An induction heater cools its power stage and its remote head with tap water in two parallel branches. This part splits and rejoins them behind the rear panel.

- Datum: the outlet's axis on the panel's inner face; x right, y up, z into the cabinet.
- Panel: 24 mm holes at y = 0 (outlet) and y = 40 mm (inlet), for G1/4 hose barbs with 18 mm sealing rings; 4.5 mm holes at x = ±9, y = 20 mm.
- Power stage: G1/4 fittings, 16 mm across flats, opposite both barbs.
- Head: supply by a G1/8 fitting, 13 mm across flats, facing forward; return from below through a G1/4 flow switch.
- A G1/8 pressure switch senses the inlet from the right.
- Panel flanges at x = -32 and y = 62 mm.
- 0.6 MPa; 3.3 L/min in all, 1.9 of it through the head. The circuit is otherwise copper and brass.
- 200 a year.

Seven connections meet in one brass block of 30 x 73 x 36 mm. Brass suits the copper in the circuit and cuts cleanly, which matters with so many threads.

All waterways are straight drillings. Inlet and outlet are 11.8 mm bores right through, threaded G1/4 at both ends, so each barb has its power-stage fitting opposite. The 36 mm depth holds two 12.5 mm threads and leaves 11 mm between them, on whose middle the side passages are centred.

The head's supply port sits halfway between the bores. At 20 mm pitch the hexagons of the fittings stay at least 3 mm apart. A 5.5 mm drilling from the top feeds it through the inlet and ends 12 mm short of the outlet; its mouth is closed by a brazed plug. At 1.9 L/min the water runs there at 31.7 / 0.238 = 133 cm/s, which costs little pressure.

The thinnest outer wall, 6.4 mm above the inlet thread, sees 0.6 x 13.2 / (2 x 6.4) = 0.6 MPa. Two blind M4 threads face the panel.

The part in build123d (millimetres):

```python
"""Manifold. Outlet at the origin and inlet above it, both along z, with the cold plate between their inner ends. The pressure switch sits in the inlet's side.
The head is fed from the port between them, and its return comes in from below, through the flow switch."""

from build123d import *

G14 = 13.16
G14_DRILL = 11.8
G14_DEEP = 12.5
G18 = 9.73
G18_DRILL = 8.8
G18_DEEP = 8.5
M4_DEEP = 10
MANIFOLD_W = 30
MANIFOLD_D = 36
INLET_Z, OUTLET_Z, MANIFOLD_END, MANIFOLD_FOOT = 156, 116, 13, 20
FEED_UP = (INLET_Z - OUTLET_Z) / 2  # the head's feed port, from the outlet
MANIFOLD_SCREWS = [(x, FEED_UP) for x in (-9, 9)]  # from the outlet
CROSS_WATERWAY = 5.5
X, Y, Z = Vector(1, 0, 0), Vector(0, 1, 0), Vector(0, 0, 1)


def block(x0, x1, y0, y1, z0, z1):
    return Solid.make_box(abs(x1 - x0), abs(y1 - y0), abs(z1 - z0), Plane((min(x0, x1), min(y0, y1), min(z0, z1))))


def rod(d, length, at, along):
    return Solid.make_cylinder(d / 2, length, Plane(at, z_dir=along))


def drilled(d, deep, at, along):
    """A hole of a 118 degree drill."""
    point = Solid.make_cone(d / 2, 0, 0.3 * d, Plane(Vector(at) + Vector(along).normalized() * deep, z_dir=along))
    return rod(d, deep, at, along).fuse(point)


def tapped(d, deep, at, along):
    """A blind coarse thread, with its tap drill three pitches deeper."""
    pitch = {3: 0.5, 4: 0.7}[d]
    return rod(d, deep, at, along).fuse(drilled(d - pitch, deep + 3 * pitch, at, along))


FEED_DRILLING = (FEED_UP + MANIFOLD_END, (0, 2 * FEED_UP + MANIFOLD_END, MANIFOLD_D / 2), -Y)  # from the top, through the inlet, and plugged

rise = INLET_Z - OUTLET_Z
with BuildPart() as manifold:
    add(block(-MANIFOLD_W / 2, MANIFOLD_W / 2, -MANIFOLD_FOOT, rise + MANIFOLD_END, 0, MANIFOLD_D))
    foot = (0, -MANIFOLD_FOOT, MANIFOLD_D / 2)
    for bore in (*[rod(G14_DRILL, MANIFOLD_D, (0, y, 0), Z) for y in (0, rise)], drilled(G14_DRILL, MANIFOLD_FOOT - 1, foot, Y), drilled(CROSS_WATERWAY, *FEED_DRILLING)):
        add(bore, mode=Mode.SUBTRACT)
    for port in (*[((0, y, z), way) for y in (0, rise) for z, way in ((0, Z), (MANIFOLD_D, -Z))], (foot, Y)):  # ISO 228 G1/4
        add(rod(G14, G14_DEEP, *port), mode=Mode.SUBTRACT)
    feed = (0, FEED_UP, MANIFOLD_D)  # ISO 228 G1/8
    add([drilled(G18_DRILL, MANIFOLD_D / 2 + 1, feed, -Z), rod(G18, G18_DEEP, feed, -Z)], mode=Mode.SUBTRACT)
    side = (MANIFOLD_W / 2, rise, MANIFOLD_D / 2)  # ISO 228 G1/8
    add([drilled(G18_DRILL, MANIFOLD_W / 2, side, -X), rod(G18, G18_DEEP, side, -X)], mode=Mode.SUBTRACT)
    add([tapped(4, M4_DEEP, (*at, 0), Z) for at in MANIFOLD_SCREWS], mode=Mode.SUBTRACT)

result = manifold.part
```
